On top of a robotic mower, this tower holds a lidar and a camera and leads their cables into the hull. Take the axis of its round cap and the plane of its foot as datum.

The foot stands on a flat seat reaching from 81 mm ahead to 123 mm behind the axis and 56 mm to each side. Screws come up from below at 16 and 103 mm behind, 38 mm to each side; a 22 mm cable hole lies 66 mm behind. The lidar, 65 x 65 x 60 mm and 265 g, has its base centre 36 mm ahead and 14 mm up, leans 15° forward, and has four M3 threads on 36 x 48 mm. Its 16 mm plug leaves to the rear, 15 mm above its base. It must see ahead and to both sides. The camera looks forward from 72 mm ahead, 104 mm up, through a 12 mm lens; it stands 96 mm up on two M3 screws from above, 66 mm ahead and 22 mm to each side. The 216 mm cap sits at 129 mm, on screws 25 mm fore and aft and 84 mm to each side. Rain and sun; 200 a year.

The piece has to join a tilted seat, a hollow column and a wide bowl, and keep water out of all three. Welded sheet would need many sealed seams. I cast it in one piece from A356, in wax from a die with two halves and two slides, which suits 200 a year.

The column stands behind the lidar, so the view is open ahead and to both sides; it blocks a sector to the rear. The camera's box passes above the lidar's dome.

Walls are 3 mm or slightly more and the foot is 4 mm. The column's outside is curved, while its cores run straight from section to section. Set in by a plain 3 mm, they would leave only about 2 mm at the front below the camera's box, where the wall also leans; at the rear, 100 mm up, a core just 1.2 mm further out would leave 1.9 mm. So I set the cores in by about 3.5 mm, by more toward the top of the front, and by 3.2 mm at the rear, 100 mm up, which leaves at least 3 mm all round the column. The inside is split into a space that draws out upward, with the bowl and camera box, and one that draws out downward. The cables run down through the column.

Four 10 mm posts inside the foot are tapped M5, so none of the foot's screws pierces the outside. The camera's two M3 holes do come out under its box, and the lidar's four screw holes go through its seat: the camera's screws need thread sealant, and the lidar a ring of liquid gasket round each hole. The cap's screws pass up through 10 mm bosses in the bowl. A 15 mm port serves the lens and a 22 mm port the lidar's plug, both with room for a rubber sleeve. Ports, threads and the lidar's screw holes are machined after casting.

The model, in CadQuery:

```python
"""Tower."""

import cadquery as cq

SIDES = (-1, 1)  # left, right
PITCH = {3: 0.5, 4: 0.7, 5: 0.8, 6: 1, 8: 1.25, 10: 1.5, 12: 1.75}


def turned(corners):
    """The solid of an outline (r, z) about z."""
    return cq.Workplane("XZ").polyline(corners).close().revolve(360, (0, 0, 0), (0, 1, 0))


def tapped(d, depth):
    """A blind tapped hole, up from z = 0, with its drilled run-out."""
    core = round((d - PITCH[d]) * 10 + 0.01) / 20
    end = depth + 3 * PITCH[d]
    return turned([(0, 0), (d / 2, 0), (d / 2, depth), (core, depth), (core, end), (0, end + 0.6 * core)])


def window(x0, x1, y0, y1, r, z):
    """A rectangle with rounded corners, at height z."""
    c = r * (1 - 0.5 ** 0.5)
    return (
        cq.Workplane("XY", origin=(0, 0, z))
        .moveTo(x0, y0 + r)
        .threePointArc((x0 + c, y0 + c), (x0 + r, y0))
        .lineTo(x1 - r, y0)
        .threePointArc((x1 - c, y0 + c), (x1, y0 + r))
        .lineTo(x1, y1 - r)
        .threePointArc((x1 - c, y1 - c), (x1 - r, y1))
        .lineTo(x0 + r, y1)
        .threePointArc((x0 + c, y1 - c), (x0, y1 - r))
        .close()
        .val()
    )


def block(x0, x1, y0, y1, z0, z1, plane="XY"):
    return (
        cq.Workplane(plane)
        .workplane(offset=z0)
        .moveTo((x0 + x1) / 2, (y0 + y1) / 2)
        .rect(x1 - x0, y1 - y0)
        .extrude(z1 - z0)
    )


def rods(d, centres, z, length):
    """Upright rods from height z; a negative length goes down."""
    return cq.Workplane("XY", origin=(0, 0, z)).pushPoints(centres).circle(d / 2).extrude(length)


TOWER_BOLTS = [(x, y) for x in (16, 103) for y in (-38, 38)]
TOWER_WALL = 3
BOWL_Z = 112
CAP_Z = 129
TOWER_FOOT = [(-75, 30), (-56, 52), (117, 52), (117, -52), (-56, -52), (-75, -30)]
LIDAR_PLUG = (16, 15, 72)  # the plug's diameter, height and end
COLUMN = [(0, 4, 115, 50), (20, 13, 111, 46.6), (40, 19, 107, 44.6), (60, 21, 104, 44), (80, 17.5, 100.5, 45), (100, 7, 94.5, 48.2), (BOWL_Z + 4, -6, 91, 52.4)]  # z, front, back, half width
CAP_SCREWS = [(x, y) for x in (-25, 25) for y in (-84, 84)]
LIDAR = cq.Plane.XY(origin=(-36, 0, 14)).rotated((0, -15, 0))
LIDAR_HOLES = [(x, y) for x in (-18, 18) for y in (-24, 24)]
CAMERA_AT = (-72, 0, 104)
CAMERA_EARS = 22
LENS_PORT = 15
LIDAR_PORT = 22
CAMERA_FOOT = CAMERA_AT[2] - 8
CAMERA_SCREWS = [(CAMERA_AT[0] + 6, s * CAMERA_EARS) for s in SIDES]


def lofted(rows, radius, ruled=False):
    """A column through rounded sections (z, front, back, half width)."""
    sections = [window(front, back, -half, half, radius, z) for z, front, back, half in rows]
    return cq.Workplane(obj=cq.Solid.makeLoft(sections, ruled))


def camera_box(inset):
    rows = [(91 + inset, -80, 46), (BOWL_Z + 6, -84, 58)]
    return lofted([(z, front + inset, 36 - inset, half - inset) for z, front, half in rows], 6 - inset)


def tower_cores():
    """The tower's inside: what draws out upward, and what draws out downward."""
    w = TOWER_WALL
    # The column's outside curves between its sections and its front leans, so the straight cores stand back by more than the wall
    rows = [(z, front + w + 0.5 + z / 80, back - w - 0.5, half - w - 0.5) for z, front, back, half in COLUMN]
    top, _, top_back, _ = rows[-1]
    upper = (
        lofted([(z, front, top_back - (top - z) / 40, half) for z, front, _, half in [*rows[3:], (CAP_Z, *rows[-1][1:])]], 13, True)
        .union(camera_box(w))
        .union(turned([(0, BOWL_Z + w), (93, BOWL_Z + w), (102, BOWL_Z + 8), (104, CAP_Z), (0, CAP_Z)]))
        .cut(rods(7, CAMERA_SCREWS, CAMERA_FOOT, -4))
        .cut(rods(10, CAP_SCREWS, BOWL_Z, CAP_Z - BOWL_Z))
        .union(rods(4.5, CAP_SCREWS, BOWL_Z, CAP_Z - BOWL_Z))
    )
    lower = (
        lofted(rows[:4], 13, True)
        .union(lofted([(60, 50, 100, 40), (80, 52, 97, 39.5), (108, 54, 89, 39)], 13, True))
        .cut(rods(10, TOWER_BOLTS, 0, 60))
        .union(block(-60, 70, -40, 40, -40, -4, LIDAR).intersect(block(-60, 24, -29, 29, 0, 30)))
    )
    return upper, lower


def tower_casting():
    upper, lower = tower_cores()
    foot = (
        cq.Workplane("XY")
        .polyline(TOWER_FOOT)
        .close()
        .extrude(4)
        .edges("|Z").edges(">>X[1]").fillet(8)
        .edges("|Z").edges("<X").fillet(4)
        .edges("|Z").edges(">X").fillet(12)
    )
    seat = block(-32, 60, -32, 32, -30, 0, LIDAR).intersect(block(-80, 24, -40, 40, 0, 40))  # the lidar's seat
    return (
        lofted(COLUMN, 16)
        .union(camera_box(0))
        .union(turned([(0, BOWL_Z), (94, BOWL_Z), (105, BOWL_Z + 6), (107.5, CAP_Z), (0, CAP_Z)]))
        .union(foot)
        .union(seat)
        .cut(upper)
        .cut(lower)
    )


def tower_ports():
    """Holes for the camera's lens and the lidar's plug."""
    lens = cq.Workplane("YZ", origin=(CAMERA_AT[0] - 16, 0, CAMERA_AT[2])).circle(LENS_PORT / 2).extrude(12)
    plug_plane = cq.Plane(LIDAR.toWorldCoords((38, 0, LIDAR_PLUG[1])), LIDAR.yDir, LIDAR.xDir)
    plug = cq.Workplane(plug_plane).circle(LIDAR_PORT / 2).extrude(36)
    return lens, plug


part = tower_casting()
for x, y in TOWER_BOLTS:
    part = part.cut(tapped(5, 12).translate((x, y, 0)))
for port in tower_ports():
    part = part.cut(port)
part = part.cut(rods(3, CAMERA_SCREWS, CAMERA_FOOT, -5))
part = part.cut(cq.Workplane(LIDAR).pushPoints(LIDAR_HOLES).circle(3.4 / 2).extrude(-4))

result = part
```
